On a tyre changer's head, a roller keeps the turning tyre's sidewall away from a sheet box. Design the piece that hangs the roller under a steel shelf. Datum: the roller's axis and the middle of its length.

- Roller: 23 mm across, 106 mm long.
- Axle: 7.8 mm, 118 mm long, put in from the front, with a 9 mm countersunk head that must lie flush. A clip holds its rear end; its near face is 114.5 mm from the head's face.
- Shelf: underside 15 mm above the axis. Its outer edge is 12.5 mm to the right of the axis, and its two M5 threads are 34.5 mm to the right, 40 mm in front of and behind the middle. A notch 12 mm deep cuts the outer edge from 15 to 45 mm in front of the middle.
- Box: its floor lies beside the shelf, level with the shelf's underside, and reaches 7.5 mm to the left of the axis.
- The tyre presses the roller upward with 1 kN and scuffs it lengthwise.
- The tyre must touch the roller first.
- Wet, dirty workshop; 300 a year.

The axle wants support at both ends and the shelf wants a flat face, so one strip of 3.04 mm S235 is cut and bent into a web with two ears. The outer faces of the ears are 114 mm apart, which leaves the clip 0.5 mm.

The web begins 12.5 mm beside the axis, level with the shelf's edge, so the 11.5 mm radius of the roller passes it. The ears' tops stay 1.2 mm below the box's floor. The ears reach 8 mm to the left and, with their lower corners rounded, 8.4 mm down, less than the roller does. The tyre therefore meets the roller first.

The upward load presses the web's outer edge on the shelf, in front of and behind the notch. The screws hold the other side with 1,000 × 12.5 / 22 = 570 N between them. The front ear has 2.29 mm left behind its countersink and bears 500 / (7.8 × 2.29) = 28 MPa at the axle.

The 8 mm axle holes are drilled in line after bending, and the front one is countersunk to 9.5 mm for the flush head.

CAD program (CadQuery, mm):

```python
"""Roller bracket.

The origin is on the roller's axis at the front ear's outer face, 57 mm in front of the middle; x points right, y back and z up.
BOX_LOW, BOX_FRONT, SIDE_ROLLER_AT and BRACKET_SCREWS are places on the whole head; only their differences shape this part.
"""

import cadquery as cq

SHEET = 3.04
CLEAR = {4: 4.5, 5: 5.5, 6: 6.6, 8: 9, 10: 11}
BOX_LOW = -27
BOX_FRONT = -27
SIDE_ROLLER_AT = (-140.5, BOX_FRONT, -42)
AXLE_D = 8
BRACKET_L, EAR_LEFT, EAR_RIGHT, EAR_LOW, EAR_TIP, BRACKET_WEB, EAR_GAP = 114, -8, 43, -11, 1, 12.5, 1.2
BRACKET_SCREWS = ((-106, -10), (-106, 70))
AXLE_SINK = 9.5

x0, y0, z0 = SIDE_ROLLER_AT
top = BOX_LOW - z0
root, relief = top - 2 * SHEET, top - 2.5 * SHEET
web_w = EAR_RIGHT - BRACKET_WEB

# Web with its two square bends
inside = (
    cq.Workplane("XY", origin=(BRACKET_WEB, SHEET, relief))
    .box(web_w, BRACKET_L - 2 * SHEET, top - SHEET - relief, centered=False)
    .edges("|X and >Z")
    .fillet(SHEET)
)
web = (
    cq.Workplane("XY", origin=(BRACKET_WEB, 0, relief))
    .box(web_w, BRACKET_L, top - relief, centered=False)
    .edges("|X and >Z")
    .fillet(2 * SHEET)
    .cut(inside)
)

# Ears
ear = (
    cq.Workplane("XZ")
    .polyline([
        (EAR_LEFT, top - EAR_GAP),
        (EAR_LEFT, EAR_LOW),
        (EAR_RIGHT, EAR_TIP),
        (EAR_RIGHT, root),
        (BRACKET_WEB, root),
        (BRACKET_WEB, relief),
        (BRACKET_WEB - SHEET, relief),
        (BRACKET_WEB - SHEET, top - EAR_GAP),
    ])
    .close()
    .extrude(-SHEET)
)
for x, z, radius in ((EAR_LEFT, top - EAR_GAP, 1), (EAR_LEFT, EAR_LOW, 10), (EAR_RIGHT, EAR_TIP, 5)):
    ear = ear.edges(cq.selectors.NearestToPointSelector((x, SHEET / 2, z))).fillet(radius)

piece = web.union(ear).union(ear.translate((0, BRACKET_L - SHEET, 0)))

# Axle and screw holes
piece = (
    piece.copyWorkplane(cq.Workplane("XZ"))
    .pushPoints([(0, 0)])
    .cskHole(AXLE_D, AXLE_SINK, 90)
    .copyWorkplane(cq.Workplane("XY", origin=(0, 0, top)))
    .pushPoints([(x - x0, y - y0) for x, y in BRACKET_SCREWS])
    .hole(CLEAR[5])
)

result = piece
```
